Three servo motors stand side by side at the back of a robot's arm. A hollow cover goes over their ends to protect the plugs, but the gaps between the motors would leave it open from the front. This part closes them.

- Motor centres, in mm from the arm's axis: (0, 54), (−56, −28), (56, −28). The ends are flat, level and 78 mm across.
- Plugs stand on each end, within 22 mm of its centre.
- The cover's rim follows a band round three 82 mm circles on those centres.
- The cover's M4 screws pass through into the motors at (0, 86), (−88, −28) and (88, −28).
- Each motor may sit up to 0.8 mm off its place, because it is moved to tension a belt.
- Load: clamping only. Spatter and dust outside.
- 1,200 a year.

This is a flat closing plate, clamped between the motor ends and the cover, so it carries almost nothing. Sheet of 5052, 2 mm thick, is stiff enough to bridge the gaps and light at the far end of the arm. The laser cuts outline and holes in one pass, and paint protects it.

The outline is the cover's own rim, so the edges finish flush and the rim is supported all round.

Three 46 mm openings let the plugs through. They leave 1 mm beyond the 22 mm that the plugs need, which covers a motor that sits 0.8 mm off. The screw holes are 5.8 mm for M4 for the same reason: 0.9 mm of room each way. With tighter holes, tensioning one belt would stop the cover from going on.

The model, in CadQuery:

```python
"""Motor end plate."""

from math import cos, radians, sin
import cadquery as cq


def polar(r, angle, about=(0, 0)):
    return about[0] + r * cos(radians(angle)), about[1] + r * sin(radians(angle))


wrist_motors = [(0, 54), (-56, -28), (56, -28)]  # axes 4, 5 and 6; each slides 0.8 either way on its screws to tension its belt
end_plate_thickness = 2
wrist_motor_turns, wrist_motor_hole = (90, 180, 0), 32
rear_cover_screws = [polar(wrist_motor_hole, a, at) for at, a in zip(wrist_motors, wrist_motor_turns)]
rear_cover_hole = 5.8

result = (
    cq.Workplane("XY")
    .polyline(wrist_motors)
    .close()
    .offset2D(41)
    .extrude(end_plate_thickness)
    .faces(">Z")
    .workplane(origin=(0, 0, 0))
    .pushPoints(wrist_motors)
    .hole(46)
    .pushPoints(rear_cover_screws)
    .hole(rear_cover_hole)
)
```
